The lid of an engraver's stop box carries three panel switches: start, stop and key. Take the box's centre as datum, with z up and y along its length.

- The box is 45 square outside, with corners of 3 mm radius, and 112 long between its end caps.
- The base's side walls are 2 thick and end at z 11. The lid closes the box from there to the top at z 22.5.
- Each end cap holds the lid with two 2.9 mm tapping screws, at 18 to either side and z 18.
- The switches have 16 mm threaded bodies with a 19 mm bezel above and a hexagon nut, 19 across flats, below. The stop button's cap is 20 wide and gets hit in a hurry, so leave finger room round it.

Hands on the switches are the only load. The lid must lift off with them for wiring. 1,500 a year.

Apart from its switch holes, the lid is the same shape from end to end. It is therefore a length of 6063 extrusion, sawn to 112, with the three holes milled.

The section is a shallow channel with 2 mm walls. Its sides end flat at z 11, on the base. In each upper corner a small square rib carries a 2.3 bore along the whole length, and the caps' tapping screws cut their own thread in it. A 1.2 slit opens each bore towards the inside, so the die needs no closed core there. The lid has no screws of its own: the two caps hold it.

The switch holes are 16.2, on the centre line and 33 apart. That leaves 13.5 between the stop button's cap and the next bezel. The nuts underneath clear the corner ribs by about 4.

Four shallow grooves run along the top, outside the bezels.

The model, in build123d:

```python
"""Box lid."""

import math
from collections import namedtuple
from build123d import *

DOWN = (0, 0, -1)
SIDES = (-1, 1)
CUT = Mode.SUBTRACT
GROOVE_W = 1
GROOVE_DEPTH = 0.4
BOX_W = 45
BOX_LEN = 112
BOX_WALL = 2
BOX_R = 3
BOX_SEAM = 11
BOX_PORTS, BOX_PORT_D, BOX_GROOVES = [(a * 18, b * 18) for a in SIDES for b in SIDES], 2.3, (14, 16.5)
SWITCH_D = 16
SWITCH_PITCH = 33
Bore = namedtuple("Bore", "at way d depth tip tap thread pitch sink ream", defaults=("open", 0, 0, 0, 0, False))
REAM_SHORT = 0.6  # a reamer stops so far before the drill's cone


def pilot(h):
    return round(h.d - 0.2, 1) if h.ream else h.d


BOX_LID_HOLES = [Bore((0, k * SWITCH_PITCH, BOX_W / 2), DOWN, SWITCH_D + 0.2, BOX_WALL) for k in (-1, 0, 1)]


def facing(point, way, across=None):
    """The place whose z points that way."""
    return Plane(point, x_dir=across, z_dir=way).location


def rod(point, way, d, length, mode=Mode.ADD):
    with Locations(facing(point, way)):
        Cylinder(d / 2, length, align=(Align.CENTER, Align.CENTER, Align.MIN), mode=mode)


def cone(point, way, d0, d1, length, mode=Mode.ADD):
    with Locations(facing(point, way)):
        Cone(d0 / 2, d1 / 2, length, align=(Align.CENTER, Align.CENTER, Align.MIN), mode=mode)


def span(width, middle=0):
    return middle - width / 2, middle + width / 2


def drill(holes):
    for h in holes:
        rod(h.at, h.way, h.d, h.depth, CUT)
        if h.tip == "point":
            d, depth = pilot(h), h.depth + REAM_SHORT * h.ream
            if h.ream:
                rod(h.at, h.way, d, depth, CUT)
            cone(Vector(h.at) + Vector(h.way) * depth, h.way, d, 0, 0.3 * d, CUT)
        if h.tap:
            rod(h.at, h.way, h.tap, h.thread, CUT)
        if h.sink:
            cone(h.at, h.way, h.sink, h.d, (h.sink - h.d) / 2, CUT)


def outline(points, plane=Plane.XY):
    """A face through the corners; a third number rounds that corner."""
    with BuildSketch(plane) as sketch:
        Polygon(*[p[:2] for p in points], align=None)
        for x, y, *r in points:
            if r and r[0]:
                fillet(sketch.vertices().sort_by_distance((x, y, 0))[0], r[0])
    return sketch.sketch


def rectangle(xs, ys, r=0):
    return [(xs[0], ys[0], r), (xs[1], ys[0], r), (xs[1], ys[1], r), (xs[0], ys[1], r)]


def box_section(zs):
    with BuildSketch(Plane.XZ) as sketch:
        RectangleRounded(BOX_W, BOX_W, BOX_R)
        RectangleRounded(BOX_W - 2 * BOX_WALL, BOX_W - 2 * BOX_WALL, BOX_R, mode=CUT)
        for x, z in BOX_PORTS:
            with Locations((x, z)):
                Rectangle(5.4, 5.4)
                Circle(BOX_PORT_D / 2, mode=CUT)
                Rectangle(5, 1.2, rotation=math.degrees(math.atan2(-z, -x)), align=(Align.MIN, Align.CENTER), mode=CUT)
        with Locations(*[(s * x, BOX_W / 2) for s in SIDES for x in BOX_GROOVES]):
            Rectangle(GROOVE_W, 2 * GROOVE_DEPTH, mode=CUT)
        with Locations(*[(s * BOX_W / 2, -BOX_GROOVES[0]) for s in SIDES]):
            Rectangle(2 * GROOVE_DEPTH, GROOVE_W, mode=CUT)
        add(outline(rectangle(span(BOX_W), zs)), mode=Mode.INTERSECT)
    return sketch.sketch


with BuildPart() as lid:
    extrude(box_section((BOX_SEAM, BOX_W / 2)), BOX_LEN / 2, both=True)
    drill(BOX_LID_HOLES)

result = lid.part
```
